Each of the two line contacts in an outdoor car connector carries 40 A from a 10 mm² core to the car's 3.6 mm pin, which enters up to 25 mm. The pin is gripped by a bought louvred band, 10 mm long, that springs into a 4.6 mm seat. Measured forward from a shoulder in the plastic carrier, the contact's chamber is 7.85 mm wide, tapers to 7.2 mm and ends at a lip at 35.5 mm; behind the shoulder is a pocket 9.2 mm wide and 2 mm deep, closed by a plate with a 7.3 mm hole that is open toward the connector's middle. Rain in the chamber must stop at a 6 x 1 mm O-ring, and 40,000 contacts are needed a year.

All features lie on one axis, so the contact is turned from free-cutting C360 brass and silvered for low contact resistance. The band does the gripping; the brass only has to conduct. At the band's seat the wall's section is 0.785 x (7² - 4.6²) = 22 mm², or 1.8 A/mm².

The front part is 35 mm long and stops 0.5 mm short of the lip, which keeps the band in. Behind the band a 3.8 mm bore gives the pin 0.2 mm of play and ends 26 mm from the mouth. The metal behind it is solid, so no water passes through the contact.

A 7.7 mm journal centres the contact in its chamber. Its groove, 6.25 mm across at the floor, squeezes the O-ring by about 20%. A 9 mm collar sits in the pocket and takes the push of the pin. At the back, a cup 4.5 mm wide and 9 mm deep takes the core for soldering.

The part in build123d (millimetres):

```python
"""Power socket."""

from build123d import *

COLLAR_T = 2
SOCKET_L = 35
BARREL_L = 12
SOCKETS = {"power": (3.6, 7, 9, 7, 4.5), "earth": (2.8, 6, 9, 7, 4.5), "signal": (1.5, 4, 6, 3.5, 1.5)}  # pin, body, collar, barrel, solder cup
PIN_DEEP, PIN_PLAY, MOUTH, CUP_DEEP = {"power": 26, "earth": 26, "signal": 18}, 0.2, 0.2, 9
BAND_L = 10
BAND_ROOM = 1
JOURNAL, JOURNAL_L, RING_GROOVE = 0.7, 4.5, (0.75, 1.8, 1.4)  # over the body; the groove for an O-ring of 1 mm cord: under the body, start, width


def turned(points):
    """Points (r, z), revolved about z."""
    with BuildPart() as part:
        with BuildSketch(Plane.XZ):
            Polygon(*points, align=None)
        revolve(axis=Axis.Z)
    return part.part


def ring(bore, d, h):
    return turned([(bore / 2, 0), (d / 2, 0), (d / 2, h), (bore / 2, h)])


kind = "power"

pin, body, collar, barrel, cup = SOCKETS[kind]
bore, seat, journal, end = pin + PIN_PLAY, pin + BAND_ROOM, body + JOURNAL, -COLLAR_T - BARREL_L
floor, shoulder = SOCKET_L - PIN_DEEP[kind], SOCKET_L - BAND_L
with BuildPart() as socket:
    add(turned([(0, floor - 0.3 * bore), (bore / 2, floor), (bore / 2, shoulder), (seat / 2, shoulder), (seat / 2, SOCKET_L - MOUTH), (seat / 2 + MOUTH, SOCKET_L), (body / 2, SOCKET_L), (body / 2, JOURNAL_L + 1),
                (journal / 2, JOURNAL_L), (journal / 2, 0), (collar / 2, 0), (collar / 2, -COLLAR_T), (barrel / 2, -COLLAR_T), (barrel / 2, end), (cup / 2, end), (cup / 2, end + CUP_DEEP), (0, end + CUP_DEEP + 0.3 * cup)]))
    with Locations((0, 0, RING_GROOVE[1])):
        add(ring(body - RING_GROOVE[0], collar, RING_GROOVE[2]), mode=Mode.SUBTRACT)

result = socket.part
```
